Where the circulating fan's shaft leaves the hot dish of a nitriding furnace's lid, a gas-tight well must join the dish's flat top to a bellows above, both of 316 stainless. With the dish's top as datum, the bellows begins at 106 mm and is 159 mm outside; within the well, loose heat shields of Ø148 mm lie stacked to 19.5 mm and the fan's water-cooled nose, Ø139 mm, hangs down to 25 mm, while fibre boards with Ø159.2 mm holes surround it. Split ammonia fills the well at up to 42 mbar, the dish reaches 580 °C and rises 3 mm toward the nose, the bellows' far end is about 500 K cooler, and 60 wells are built a year.

A length of 316 tube, 159 x 4.5 mm, does this job with two sawn ends and two ring welds. Rolled sheet would add a long seam that also had to be gas-tight.

- **Outside:** Ø159 meets the bellows edge to edge and passes the fibre's holes.
- **Bore:** 150 mm leaves 1 mm round the heat shields and 5.5 mm round the fan's nose. A wall thicker than 5.5 mm would keep the shields out.
- **Length:** 106 mm reaches from the dish to the bellows. The well rises with the dish, and the bellows takes up the 3 mm.

Pressure asks for almost nothing: 0.0042 x 75 / 4.5 = 0.07 MPa round the wall. Heat is modest too. Even if the whole 500 K lay across the well, it would conduct 20 W/mK x 0.0022 m² x 500 K / 0.106 m = about 210 W, and the bellows beyond it lowers that.

The model, in OpenSCAD:

```openscad
// Fan well.

$fn = 256;

LID_TOP = 1675;
LID_TOP_T = 6;
LAYER_T = 50;
LAYERS = 4;
DISH_TOP = LID_TOP - LID_TOP_T - LAYERS * LAYER_T;
WELL_R = 79.5;
WELL_T = 4.5;
BELLOWS_L = 100;
outer = WELL_R;
inner = WELL_R - WELL_T;
height = LID_TOP - BELLOWS_L - DISH_TOP;

linear_extrude(height)
    difference() {
        circle(outer);
        circle(inner);
    }
```
